This is an upright side wall of the box that forms a gas range's oven and broiler; 40,000 are needed a year, left and right. Measured from the wall's inner face and from the floor, it joins a front frame and a back panel whose flat faces are 601 mm apart, a base flange from 90 to 110 mm and an oven-floor ledge from 352 to 372 mm high, both against the inner face, and a roof with its underside at 730 mm and a 20 mm flange outside the wall. Rack supports hang on it 255 mm before and behind mid-depth, at heights of 146, 239, 420 and 660 mm, through 4.5 mm holes, with up to 80 N a side. Seal hooks 5 mm thick stand 4 mm out behind the front frame, 12 mm outboard, at 145, 240, 393 and 711 mm. Hinge posts begin 22 mm outboard. The inside sees 260 °C, fat and scrubbing.

The wall must close the box, hold the racks and survive heat and cleaning. I fold it from 0.6 mm DC01EK steel, spot weld it into the box and enamel the whole, so the joints are coated too. EK marks the enamelling grade of EN 10209; on plain DC01, hydrogen from the firing can flake the enamel off.

Both ends turn outward in 20 mm flanges. They lie flat on the frame and the back for the welding electrodes, and end 2 mm short of the hinge posts. The sheet runs from 90 to 729 mm, so it laps the flanges of base and roof and stays clear of the roof's bend.

A tapping screw of 4.2 mm has a pitch of 1.4 mm and would barely grip 0.6 mm sheet. The eight 3.2 mm pilot holes are therefore drawn into collars 1.5 mm high, pointing away from the oven. Holes of 7 mm in the flanges clear the seal hooks. I pierce both flanges alike: the wall is then symmetrical front to back, and one part turned round serves both sides.

The part in FreeCAD (millimetres):

```python
"""Cavity side."""

import FreeCAD as App
import Part
from FreeCAD import Vector

THIN = 0.6
FRAME_T = 1.0
LIP = 20
PILOT = 3.2
COLLAR = 0.9  # pilot holes in thin stampings are drawn so high
FRAME_Y = 48
OVEN_Y, BACK_Y, BASE_Z, ROOF_Z = FRAME_Y + FRAME_T, 650, 110, 730
OVEN_L = BACK_Y - OVEN_Y
OVEN_MOUTH, BROILER_MOUTH = (378, 726), (130, 255)
RUNNER_L = 510
LADDER_Z = (420, 660)
PAN_LADDER_Z = (146, 239)
SEAL_OUT = 12
PEG_HOLE = 4
SIDES = (1, -1)
X_AXIS, Y_AXIS = Vector(1, 0, 0), Vector(0, 1, 0)


def block(x, width, bend):
    """Block from x to the edge of the lips, with its two upright edges at x rounded."""
    bottom = BASE_Z - LIP
    box = Part.makeBox(LIP - x, width, ROOF_Z - 1 - bottom, Vector(x, -width / 2, bottom))
    edges = [e for e in box.Edges if e.BoundBox.XMax < x + 0.01 and e.BoundBox.ZLength > 1]
    return box.makeFillet(bend, edges)


part = block(0, OVEN_L, 2 * THIN).cut(block(THIN, OVEN_L - 2 * THIN, THIN))

screws = [(s * RUNNER_L / 2, z) for s in SIDES for z in LADDER_Z + PAN_LADDER_Z]
collars = [Part.makeCylinder((PILOT + THIN) / 2, THIN + COLLAR, Vector(0, y, z), X_AXIS) for y, z in screws]
pilots = [Part.makeCylinder(PILOT / 2, 10, Vector(-5, y, z), X_AXIS) for y, z in screws]
part = part.multiFuse(collars).removeSplitter().cut(pilots)

pegs = [(SEAL_OUT, z) for low, high in (OVEN_MOUTH, BROILER_MOUTH) for z in (low + 15, high - 15)]
# room for the barbs of the door seals
part = part.cut(
    [Part.makeCylinder((PEG_HOLE + 3) / 2, 2 * OVEN_L, Vector(x, -OVEN_L, z), Y_AXIS) for x, z in pegs]
)

result = part
Part.show(result)
```
